A small crawler holds each of its three gear motors in a two-piece clamp, and this is the upper piece; 90 are needed a year. Measured from the clamp's foot, the motor's steel can, 24.4 mm in diameter, has its axis at 14 mm and rests in a saddle 29 mm long, whose top is at 7 mm and which offers M3 threads 16.8 mm either side of the axis. The saddle's foot screws stand in recesses of 6.4 mm, 8 mm either side of its middle and 15 mm either side of the axis. The piece must stop the can from turning at the motor's peak of 1 N m, in heat and dust, although prints, can and two rubber strips of 4 x 1.5 mm may stray by 0.75 mm together.

Friction has to hold 1 N m, so the cap must always press on the can and never land on the saddle. It stands 1.2 mm off, more than the 0.75 mm of stray. Two M3 screws at 0.2 N m give about 660 N. If the nylon creeps to half of that, 0.25 x (330 + 330) N x 12.2 mm still holds 2 N m.

The arch is 2.8 mm thick. Below the axis its bore runs straight down, so the cap drops over the can from above. Two grooves in the crown take the rubber strips, which are squeezed by 0.3 mm. The grooves are 6 mm wide for strips of 4, because rubber needs somewhere to go. The lugs are 5.4 mm thick under the screw heads.

Sintered PA12 needs no supports in the bore or the grooves, and no mould has to be paid for.

The part in build123d (millimetres):

```python
"""Clamp cap. Origin under the middle of the clamp's foot; the motor lies along x. The cap never lands on the saddle: its screws draw its bore down onto the can, which squeezes the two pads by a fifth.
At 0.2 N m each they press with 660 N; crept to half of that, bare nylon on steel (0.25) still holds 2 N m and 165 N, against the motor's 1 N m."""

import math
from build123d import *

LEFT, RIGHT = SIDES = (-1, 1)
UP = (Align.CENTER, Align.CENTER, Align.MIN)
M3_CLEAR = 3.4
LEAD = 0.4
MOTOR_RISE = 14  # a motor's axis over the foot of its clamp
CAN_D = 24.4
CLAMP_L = 29
CLAMP_W = 37
CLAMP_R = 15
SADDLE_H, CLAMP_GAP = 7, 1.2  # the cap stands off the saddle by more than prints, strips and can stray together (0.75)
PAD_X, PAD_W, PAD_T, PAD_SQUEEZE, PAD_ARC = 9, 4, 1.5, 0.3, 120  # two rubber strips in the cap's crown
PAD_ROOM_W, PAD_ROOM_ARC = 6, 130  # their grooves, which they fill to 77%
PAD_R = CAN_D / 2 - PAD_SQUEEZE + PAD_T
FOOT_X = 8
FOOT_RECESS_D = 6.4
LUG_Y, LUG_D, LUG_Z = 16.8, 7.4, 13.6


def make_clamp_pad(width=PAD_W, arc=PAD_ARC):
    """At its free thickness, over the can."""
    with BuildPart() as pad:
        with BuildSketch(Plane.YZ):
            half = math.tan(math.radians(arc / 2)) * PAD_R
            with Locations((0, MOTOR_RISE)):
                Circle(PAD_R)
                Circle(PAD_R - PAD_T, mode=Mode.SUBTRACT)
            Polygon((0, MOTOR_RISE), (half, MOTOR_RISE + PAD_R), (-half, MOTOR_RISE + PAD_R), align=None, mode=Mode.INTERSECT)
        extrude(amount=width / 2, both=True)
    return pad.part


low, bore, groove = SADDLE_H + CLAMP_GAP, CAN_D, make_clamp_pad(PAD_ROOM_W, PAD_ROOM_ARC)
with BuildPart() as cap:
    with BuildSketch(Plane.YZ) as arch:
        with Locations((0, MOTOR_RISE)):
            Circle(CLAMP_R)
            Rectangle(2 * CLAMP_R, MOTOR_RISE, align=(Align.CENTER, Align.MAX))
            Circle(bore / 2, mode=Mode.SUBTRACT)
            Rectangle(bore, CLAMP_R, align=(Align.CENTER, Align.MAX), mode=Mode.SUBTRACT)
        Rectangle(CLAMP_W, 2 * low, mode=Mode.SUBTRACT)
        chamfer([v for v in arch.vertices().group_by(Axis.Y)[0] if abs(v.X) < CLAMP_R - 1], LEAD)
    extrude(amount=CLAMP_L / 2, both=True)
    with GridLocations(2 * PAD_X, 0, 2, 1):
        add(groove, mode=Mode.SUBTRACT)
    with Locations(*[(0, s * LUG_Y, low) for s in SIDES]):
        Cylinder(LUG_D / 2, LUG_Z - low, align=UP)
        Cylinder(M3_CLEAR / 2, LUG_Z, align=UP, mode=Mode.SUBTRACT)
    with Locations(*[(0, s * LUG_Y, LUG_Z) for s in SIDES]):
        Cylinder(3, CLAMP_R, align=UP, mode=Mode.SUBTRACT)  # room for the screws' heads
    with Locations(*[(x, s * CLAMP_R, SADDLE_H) for x in (-FOOT_X, FOOT_X) for s in SIDES]):
        Cylinder(FOOT_RECESS_D / 2, 2.2, rotation=(90, 0, 0), mode=Mode.SUBTRACT)  # arches over the foot screws

result = cap.part
```
